An operator reads the focus of a laser head through a small window, and a sensor finds the upper end of the lens's travel. One part serves both. It rides on the lens carrier's arm, from 15 mm below zero to 10 above.

Measure forward from the beam axis, and up from the arm's top face at zero.
- Arm: 14 wide, ending at 74.5, with M2.5 threads 4 each side of centre at 69. A drive nut fills the middle up to 65.
- Fixed motor plate: front face at 74.5, above the arm.
- Window: 18 x 8, centred 20 up, inner face at 78. Its index line is at mid-height.
- Inductive sensor: 8 across, range 2 on all metals, facing down. Its face is 12 up, 64 forward and 27 left of centre, as the operator sees it.
- The cover's side wall is 34 from centre.

Millimetre steps must be readable. Dry, enclosed space; 200 a year.

Scale and sensor target move together, so I cut both from one piece of 1 mm stainless sheet. The lines and figures are engraved before bending; they cannot peel off, and the steel needs no coat.

The foot starts 0.5 mm in front of the drive nut and lies on the arm. The upright's front face is at 76.5 mm. That leaves 1.5 mm to the window and, behind the sheet, 1 mm to the motor plate.

The upright reaches 40 mm above the arm's top. With the lens 15 mm down it still ends at 25, just above the window's upper edge at 24. There are 26 lines, one a millimetre, 0.15 mm wide; every fifth is 12 mm long instead of 6. The window shows only 8 mm of a pattern that repeats every 5, so by the lines alone the operator can't tell 0 from 5 or -5. The long lines therefore carry figures, from -15 at the top to 10 at the bottom. These are 2 mm high and stand just above the long lines, in the 6 mm beside the short ones. One whole figure always shows, as that takes 5 + 2 = 7 mm of the window's 8. The figures' middles lie 1.5 mm above their lines, so at whole millimetres the index line never hides a minus.

A wing reaches out to the sensor and ends in a 12 x 15 mm target, larger than the sensor's 8 mm face all round. At +10 its upper side is at 11, so the gap is 1 mm, within the range of 2.

CAD program (CadQuery, mm):

```python
"""Focus scale, drawn with the lens at zero.

z = 0 is the nozzle's tip, so the arm's top face lies at z = 158.
y points forward from the beam axis, x to the left of the operator who faces the window.
"""

import cadquery as cq

CLEARANCE = {2.5: 2.9, 3: 3.4, 4: 4.5, 5: 5.5, 6: 6.6, 8: 9, 10: 11, 16: 18}

BODY_Z = (131, 380)
FOCUS_RANGE = (-15, 10)
ARM_T = 12
FOCUS_Y = 60
ARM_Z = BODY_Z[0] - FOCUS_RANGE[0]
SIGHT_W = 18
SIGHT_Z = 178
TICK_W, TICK_DEPTH, TICKS = 0.15, 0.3, [(SIGHT_Z - f, 6 if f % 5 else 12) for f in range(FOCUS_RANGE[0], FOCUS_RANGE[1] + 1)]  # a tick a millimetre
SCALE_Y = 76.5
SCALE_T = 1
SCALE_HOLES = [(-4, 69), (4, 69)]
FIGURE_H, FIGURE_STEP, FIGURE_AT = 2, 1.5, (4, 1.5)  # the first one's middle: to the operator's right of centre, and above its line
STROKES = {  # each figure's path from its middle, to the operator's right and up, in half heights
    "-": [(-0.5, 0), (0.5, 0)],
    "0": [(-0.5, -1), (0.5, -1), (0.5, 1), (-0.5, 1), (-0.5, -1)],
    "1": [(0, -1), (0, 1)],
    "5": [(-0.5, -1), (0.5, -1), (0.5, 0), (-0.5, 0), (-0.5, 1), (0.5, 1)],
}

foot = ARM_Z + ARM_T
top = SIGHT_Z - FOCUS_RANGE[0] + 5

# Sheet folded up from the foot, with an inside radius of one thickness
strip = (
    cq.Workplane("YZ")
    .moveTo(FOCUS_Y + 5.5, foot)
    .lineTo(SCALE_Y - 2 * SCALE_T, foot)
    .tangentArcPoint((2 * SCALE_T, 2 * SCALE_T))
    .lineTo(SCALE_Y, top)
    .lineTo(SCALE_Y - SCALE_T, top)
    .lineTo(SCALE_Y - SCALE_T, foot + 2 * SCALE_T)
    .tangentArcPoint((-SCALE_T, -SCALE_T))
    .lineTo(FOCUS_Y + 5.5, foot + SCALE_T)
    .close()
    .extrude(SIGHT_W / 2, both=True)
)

tab = (
    cq.Workplane("XY", origin=(0, 0, foot))
    .polyline([(7, 65.5), (21, 65.5), (21, 58), (33, 58), (33, 73), (7, 73)])
    .close()
    .extrude(SCALE_T)
)

holes = (
    cq.Workplane("XY", origin=(0, 0, foot))
    .pushPoints(SCALE_HOLES)
    .circle(CLEARANCE[2.5] / 2)
    .extrude(SCALE_T)
)

ticks = cq.Workplane("XZ", origin=(0, SCALE_Y, 0))
for z, length in TICKS:
    ticks = ticks.moveTo(0, z).rect(length, TICK_W)
ticks = ticks.extrude(TICK_DEPTH)

# Figures at the long ticks, in strokes as wide as the ticks
half = (FIGURE_H - TICK_W) / 2
figures = cq.Workplane("XZ")
for z, length in TICKS:
    for k, figure in enumerate(str(SIGHT_Z - z) if length == 12 else ""):
        path = [(-FIGURE_AT[0] - k * FIGURE_STEP - half * u, z + FIGURE_AT[1] + half * v) for u, v in STROKES[figure]]
        for (x0, z0), (x1, z1) in zip(path, path[1:]):
            stroke = cq.Workplane("XZ", origin=((x0 + x1) / 2, SCALE_Y, (z0 + z1) / 2)).rect(abs(x1 - x0) + TICK_W, abs(z1 - z0) + TICK_W)
            figures = figures.union(stroke.extrude(TICK_DEPTH))

result = strip.union(tab).cut(holes).cut(ticks).cut(figures)
```
